This part joins a UAV's landing leg to its frame, outside the body's skin.

Datum: outer face of the frame's block, y outward, z up from the arm plane.
- Block: 18 mm wide, face from z = -45 to -1, M6 threads right through it at z = -38 (12 mm long) and z = -9 (15 mm long).
- Skin: notched 18.6 mm wide round the block down to z = -45. Its outside is at y = -2 at the seam (z = 0) and falls away below. Shield the notch from spray.
- Leg: splayed 25°, ending in a tongue 16 x 16 mm with a round end. Two M6 cross bolts pass it at (y, z) = (28.2, -23.8) and (21.4, -9.3). Below the tongue the leg is 29 mm in diameter.
- Load: 1,400 N upward at the skid, 201 mm out from the block, on a floor that may be slippery.
- A bent leg is changed with hand tools. 300 a year.

The two cross bolts are only 16 mm apart, and that decides the material. The skid's force acts 176 mm outside them: 1,400 x 0.176 = 246 N m, or about 15.4 kN on each bolt. Two cheeks of 3.4 mm then bear 15,400 / (6 x 6.8) = 380 MPa. 6061 yields at about 275 MPa and 7075 at about 500, so I mill the bracket from a 7075 block and anodise it.

The cheeks form a fork, 23 mm wide over a 16.2 mm slot. They hold the tongue on both sides and step back round the thicker leg. A 5 mm back wall takes the two M6 screws to the frame. Their heads lie in the slot, about 2 mm clear of the tongue.

A recess 18.2 mm wide and 1 mm deep fits over the block and keeps the bracket square. The flange, 50 mm wide and 3 mm thick, covers the skin's notch.

The part in FreeCAD (millimetres):

```python
"""Leg bracket. Here y counts from the craft's middle, so the block's outer face is at y = 113; z counts from the arm plane."""

import math
import FreeCAD as App
import Part
from FreeCAD import Vector

CLEAR = {2.5: 2.9, 3: 3.4, 4: 4.5, 6: 6.6, 8: 8.5}

ARM_Z = 412
TRACK = 628
SPLAY = 25
SKID_SLEEVE_D = 35
LEG_SOCKET_TO = 402
LEG_SOCKET_D = 29
LEG_BOLTS = (409, 425)
LEG_BOLT_HOLE = 6.1
BRACKET_BACK, BRACKET_FLOOR, BRACKET_FRONT, BRACKET_LOW, BRACKET_HIGH = 112, 118, 150, -60, 1
BRACKET_W, BRACKET_SLOT, BRACKET_FLANGE_W, BRACKET_FLANGE_T, BRACKET_SCREWS = 23, 16.2, 50, 3, (-38, -9)
BRACKET_THROAT = (-LEG_SOCKET_D / 2 - 2, LEG_SOCKET_TO + 0.3)
LEG_BLOCK_W = 18
LEG_BLOCK_FACE = 113
BRACKET_SEAT = LEG_BLOCK_W + 0.2
LEG = App.Placement(Vector(0, TRACK / 2, SKID_SLEEVE_D / 2 - ARM_Z), App.Rotation(Vector(1, 0, 0), SPLAY))


def point(place, *xyz):
    p = place.multVec(Vector(*xyz))
    return p.x, p.y, p.z


BRACKET_BOLTS = [point(LEG, 0, 0, z)[1:] for z in LEG_BOLTS]


def bracket_cheeks():
    """The cheeks step back round the leg's socket."""
    back, step = BRACKET_THROAT
    nose, throat = point(LEG, 0, 6, step)[1:], point(LEG, 0, back, step)[1:]
    heel = (throat[0] + (throat[1] - BRACKET_LOW) * math.tan(math.radians(SPLAY)), BRACKET_LOW)
    outline = [(BRACKET_BACK, BRACKET_LOW), heel, throat, nose, (BRACKET_FRONT, BRACKET_HIGH), (BRACKET_BACK, BRACKET_HIGH)]
    points = [Vector(-BRACKET_W / 2, y, z) for y, z in outline]
    block = Part.Face(Part.makePolygon(points + points[:1])).extrude(Vector(BRACKET_W, 0, 0))
    corners = [e for e in block.Edges if e.BoundBox.XLength > BRACKET_W / 2 and e.CenterOfMass.y > BRACKET_FLOOR]
    return block.makeFillet(4.2, corners)


height = BRACKET_HIGH - BRACKET_LOW
flange = Part.makeBox(BRACKET_FLANGE_W, BRACKET_FLANGE_T, height, Vector(-BRACKET_FLANGE_W / 2, BRACKET_BACK, BRACKET_LOW))
part = bracket_cheeks().fuse(flange).removeSplitter()

seat = Part.makeBox(BRACKET_SEAT, LEG_BLOCK_FACE - BRACKET_BACK, height, Vector(-BRACKET_SEAT / 2, BRACKET_BACK, BRACKET_LOW))
slot = Part.makeBox(BRACKET_SLOT, height, height, Vector(-BRACKET_SLOT / 2, BRACKET_FLOOR, BRACKET_LOW))
part = part.cut(seat).cut(slot)

for y, z in BRACKET_BOLTS:
    part = part.cut(Part.makeCylinder(LEG_BOLT_HOLE / 2, BRACKET_W + 2, Vector(-BRACKET_W / 2 - 1, y, z), Vector(1, 0, 0)))
for z in BRACKET_SCREWS:
    part = part.cut(Part.makeCylinder(CLEAR[6] / 2, BRACKET_FLOOR - BRACKET_BACK + 2, Vector(0, BRACKET_BACK - 1, z), Vector(0, 1, 0)))

result = part.removeSplitter()
Part.show(result)
```
